- Inside the hollow outer arm of a rock breaker, this cross plate keeps the box square just below its pivot.
- It stands 150 mm below the pivot's axis. There the box measures 118 mm between its webs. Its flanges' inner faces lie 236 mm to one side of the pivot and 63 mm to the other.
- The webs are 8 mm thick and the flanges 10 mm. One flange leans 8° from square.
- A side force on the tool brings 34 kN m into the webs through the pivot's boss, 115 mm in diameter.
- The last edge is welded through the webs' openings for that boss.
- The box's only vent to the outside is near its far end.
- 60 a year.

Under the side force the boss tries to tilt, and the 8 mm webs would bend out of plane around it. A plate tied to both webs and both flanges stops that, so it fills the section: 299 × 118 mm, ready for welding on all four edges.

It is 8 mm thick like the webs, in S355, so neither side of a seam is much the stiffer.

The edges are cut square by laser. Against the leaning flange this leaves a gap of 1.1 mm across the thickness, which the weld fills, so no bevel is needed.

A 50 mm hole in the middle joins the two chambers. Without it the part of the box above the plate would have no way to the vent.

The part in build123d (millimetres):

```python
"""Dipper diaphragm, drawn flat: x from the pivot's axis, y from the middle between the webs, z toward the pivot from the face 150 mm below it.

The flanges' lines are points of the arm's side view, with the pivot at (0, 0) and y along the arm.
"""

import math
from build123d import *

DIAPHRAGM_T = 8
DIPPER_L = 1460
DIPPER_WEB_Y = 59
NOSE_BOSS_D = 100
DIPPER_SHOULDER, DIPPER_CROWN, DIPPER_HEEL, DIPPER_BEND_R = (65, 55), (-162, 282), (-295, 270), 30
DIPPER_DIAPHRAGM_Y = -150


def polar(r, angle, centre=(0, 0)):
    return centre[0] + r * math.cos(math.radians(angle)), centre[1] + r * math.sin(math.radians(angle))


def heading(a, b):
    return math.degrees(math.atan2(b[1] - a[1], b[0] - a[0]))


def turn_at(a, b, c):
    """Degrees that a path turns to the left at b."""
    return (heading(b, c) - heading(a, b) + 180) % 360 - 180


def radius_of(point):
    return point[2] if len(point) > 2 else 0


def joined(arcs):
    """A face from (start, middle, end) arcs, with straight lines between them."""
    edges = []
    for (a, m, b), (c, _, _) in zip(arcs, arcs[1:] + arcs[:1]):
        if math.dist(a, b) > 1e-6:
            edges.append(Edge.make_three_point_arc(a, m, b))
        if math.dist(b, c) > 1e-6:
            edges.append(Edge.make_line(b, c))
    face = Face(Wire(edges))
    return face if face.normal_at().Z > 0 else -face


def outline(points):
    """A polygon of (x, y) or (x, y, corner radius)."""
    arcs = []
    for a, b, c in zip(points[-1:] + points[:-1], points, points[1:] + points[:1]):
        turn, r, way = turn_at(a, b, c), radius_of(b), heading(a, b)
        reach, side = r * math.tan(math.radians(abs(turn) / 2)), math.copysign(90, turn)
        start = polar(-reach, way, b)
        arcs.append((start, polar(r, way - side + turn / 2, polar(r, way + side, start)), polar(reach, way + turn, b)))
    return joined(arcs)


def rectangle(x0, y0, x1, y1, r=0):
    return outline([(x0, y0, r), (x1, y0, r), (x1, y1, r), (x0, y1, r)])


def drill(points, d):
    """Through holes along Z in the part that is being built."""
    with Locations(*[(*p, 1500) for p in points]):
        Hole(d / 2, 3000)


def nose_tangent(point, side):
    """Where a line from a point touches the dipper's nose boss."""
    nose = (0, -DIPPER_L)
    return polar(NOSE_BOSS_D / 2, heading(nose, point) - side * math.degrees(math.acos(NOSE_BOSS_D / 2 / math.dist(nose, point))), nose)


DIPPER_INNER = [DIPPER_HEEL, (*DIPPER_CROWN, DIPPER_BEND_R), (*DIPPER_SHOULDER, DIPPER_BEND_R), nose_tangent(DIPPER_SHOULDER, 1)]
DIPPER_OUTER = [nose_tangent(DIPPER_HEEL, -1), DIPPER_HEEL]


def across_dipper(y):
    """x of the outer and the inner flange at a place along the dipper."""
    return [a[0] + (b[0] - a[0]) * (y - a[1]) / (b[1] - a[1]) for a, b in (DIPPER_OUTER, DIPPER_INNER[-2:])]


outer, inner = across_dipper(DIPPER_DIAPHRAGM_Y)
with BuildPart() as plate:
    extrude(rectangle(outer, -DIPPER_WEB_Y, inner, DIPPER_WEB_Y), DIAPHRAGM_T)
    drill([((outer + inner) / 2, 0)], 50)

result = plate.part
```
